A servo motor turns the first axis of a robot arm through a gear of 88 teeth, module 2, 20° pressure angle, with 110 mm between the two axes. The part wanted is the small gear on the motor's shaft. From the motor's mounting face, the shaft has a shoulder at 5 mm, is 22 mm in diameter, ends at 50 mm, and carries a 6 mm key 36 mm long and an M6 thread in its end. The large gear's teeth lie between 36 and 50 mm. The motor is lowered into place with the gear already on it, through a 56 mm bore. Peak torque is 10.5 N m and speed reaches 3,430 rpm, in grease. Yearly need: 500.

The centre distance leaves 22 teeth, with a tip diameter of 48 mm, which passes the 56 mm bore with 4 mm all round.

The teeth run from 35 to 51 mm, so they cover the large gear by 1 mm at each side. They also end 1 mm beyond the shaft, so a washer and screw in the shaft's end press the pinion against the shoulder and not against the shaft. A plain 36 mm hub fills the length from the shoulder to the teeth. Above the 2.8 mm deep keyway it still has 4.2 mm of wall.

Tooth force is 10.5 / 0.022 = 477 N, or about 50 MPa in bending. Wear decides the treatment: each of these teeth meets the large gear four times as often as that gear's own teeth do. I turn, broach and hob the part from 42CrMo4 and induction-harden only the teeth.

The part in build123d (millimetres):

```python
"""J1 pinion."""

import math
from collections import namedtuple
from build123d import *

def up(z, x=0, y=0):
    return Plane((x, y, z), (1, 0, 0), (0, 0, 1))


def on(plane, u, v):
    """A point of a work plane; opposite planes share their coordinates, so that one pattern serves both."""
    return plane.from_local_coords((-u if sum(plane.x_dir) < 0 else u, v, 0))


def polar(r, angle, u=0, v=0):
    return u + r * math.cos(math.radians(angle)), v + r * math.sin(math.radians(angle))


def frame(u0, v0, u1, v1, r=0):
    return [(u0, v0, r), (u1, v0, r), (u1, v1, r), (u0, v1, r)]


Arc = namedtuple("Arc", "start end centre r")  # r is negative where the outline turns clockwise


def corner_arcs(corners):
    """The arcs of a polygon whose corners are (u, v) or (u, v, radius)."""
    points, arcs = [Vector(c[0], c[1]) for c in corners], []
    for k, corner in enumerate(corners):
        p, r = points[k], corner[2] if len(corner) > 2 else 0
        a, b = (p - points[k - 1]).normalized(), (points[(k + 1) % len(points)] - p).normalized()
        turn = math.atan2(a.cross(b).Z, a.dot(b))
        back, r = r * math.tan(abs(turn) / 2), math.copysign(r, turn)
        arcs.append(Arc(p - a * back, p + b * back, p - a * back + Vector(-a.Y, a.X) * r, r))
    return arcs


def arc_face(plane, arcs):
    edges = []
    for arc, following in zip(arcs, arcs[1:] + arcs[:1]):
        chord = arc.end - arc.start
        if chord.length > 1e-6:
            crown = arc.centre + Vector(chord.Y, -chord.X).normalized() * arc.r
            edges.append(Edge.make_three_point_arc(*(on(plane, p.X, p.Y) for p in (arc.start, crown, arc.end))))
        if (following.start - arc.end).length > 1e-6:
            edges.append(Edge.make_line(*(on(plane, p.X, p.Y) for p in (arc.end, following.start))))
    face = Face(Wire(edges))
    return face if face.normal_at().dot(plane.z_dir) > 0 else Face(Wire([e.reversed() for e in edges[::-1]]))


def outline(plane, corners):
    return arc_face(plane, corner_arcs(corners))


def turned_section(steps, edge=0.5):
    """(radius, z) round a section given anticlockwise as (diameter, z) or (diameter, z, chamfer); square outer corners are chamfered."""
    points, section = [Vector(s[0] / 2, s[1]) for s in steps], []
    for k, p in enumerate(points):
        a, b = p - points[k - 1], points[(k + 1) % len(points)] - p
        square = p.X > 0 and abs(a.dot(b)) < 1e-6 and a.cross(b).Z > 0
        size = steps[k][2] if len(steps[k]) > 2 else edge * (min(a.length, b.length) > 3.2 * edge)
        section += [p - a.normalized() * size, p + b.normalized() * size] if square and size else [p]
    return [(p.X, p.Y) for p in section]


def turn(steps, grooves=()):
    """A turned body along z, with outside grooves (diameter, z, width)."""
    revolve(outline(Plane.XZ, turned_section(steps)), Axis.Z)
    for d, z, width in grooves:
        revolve(outline(Plane.XZ, frame(d / 2, z, d, z + width)), Axis.Z, mode=Mode.SUBTRACT)


Key = namedtuple("Key", "width shaft_depth hub_depth")  # DIN 6885
KEY_6 = Key(6, 3.5, 2.8)


def keyway(key, bore, z0, z1):
    """A hub's keyway, toward +x."""
    extrude(outline(up(z0), frame(0, -key.width / 2, bore / 2 + key.hub_depth, key.width / 2)), z1 - z0, mode=Mode.SUBTRACT)


Plug = namedtuple("Plug", "d length thread")
PLUG_M23 = Plug(28, 64, 23)
PLUG_M12 = Plug(15, 40, 12)
Motor = namedtuple("Motor", "frame length cap cap_d flange pilot pilot_h pcd screw shaft shaft_l key key_l plugs sockets lift mouth sideways")
MOTOR_130 = Motor(130, 305, 80, 90, 12, 110, 4, 145, 8, 22, 50, KEY_6, 36, (PLUG_M23, PLUG_M12), ((17, 205), (-17, 205)), 15.5, 22, False)
PRESSURE = math.radians(20)


def half_tooth(module, teeth, r, backlash):
    """Half the angle that an involute tooth fills at radius r, in degrees."""
    pitch_r = module * teeth / 2
    roll = math.acos(min(1, pitch_r * math.cos(PRESSURE) / r))
    return math.degrees((math.pi * module / 2 - backlash) / (2 * pitch_r) + math.tan(PRESSURE) - PRESSURE - math.tan(roll) + roll)


def tooth_gap(module, teeth, backlash):
    """The face of one gap, centred on +x."""
    pitch_r = module * teeth / 2
    root, foot = pitch_r - 1.25 * module, max(pitch_r * math.cos(PRESSURE), pitch_r - module)
    flank = [polar(r, 180 / teeth - half_tooth(module, teeth, r, backlash)) for r in (foot, pitch_r, pitch_r + 1.15 * module)]
    knee, floor = (root + 0.2 * module, flank[0][1] - 0.03 * module), (root, flank[0][1] - 0.25 * module)
    edges = []
    for side in (1, -1):
        a, b, *rest = [(x, side * y) for x, y in (floor, knee, *flank)]
        edges += [Edge.make_line(a, b), Edge.make_line(b, rest[0]), Edge.make_three_point_arc(*rest)]
    return Face(Wire(edges + [Edge.make_line((x, y), (x, -y)) for x, y in (floor, flank[-1])]))


Spur = namedtuple("Spur", "module teeth z0 z1 backlash")


def cut_spur_teeth(gear):
    """Leaves a tooth on +x."""
    gap = tooth_gap(gear.module, gear.teeth, gear.backlash).moved(Pos(0, 0, gear.z0))
    extrude([gap.rotate(Axis.Z, (k + 0.5) * 360 / gear.teeth) for k in range(gear.teeth)], gear.z1 - gear.z0, dir=(0, 0, 1), mode=Mode.SUBTRACT)


PINION = Spur(2, 22, 35, 51, 0.08)


def tip_d(gear):
    return gear.module * (gear.teeth + 2)


PINION_STEPS = [(MOTOR_130.shaft, 5), (36, 5), (36, PINION.z0), (tip_d(PINION), PINION.z0), (tip_d(PINION), PINION.z1), (MOTOR_130.shaft, PINION.z1)]

with BuildPart() as gear:
    turn(PINION_STEPS)
    keyway(MOTOR_130.key, MOTOR_130.shaft, 0, PINION.z1)
    cut_spur_teeth(PINION)

result = gear.part
```
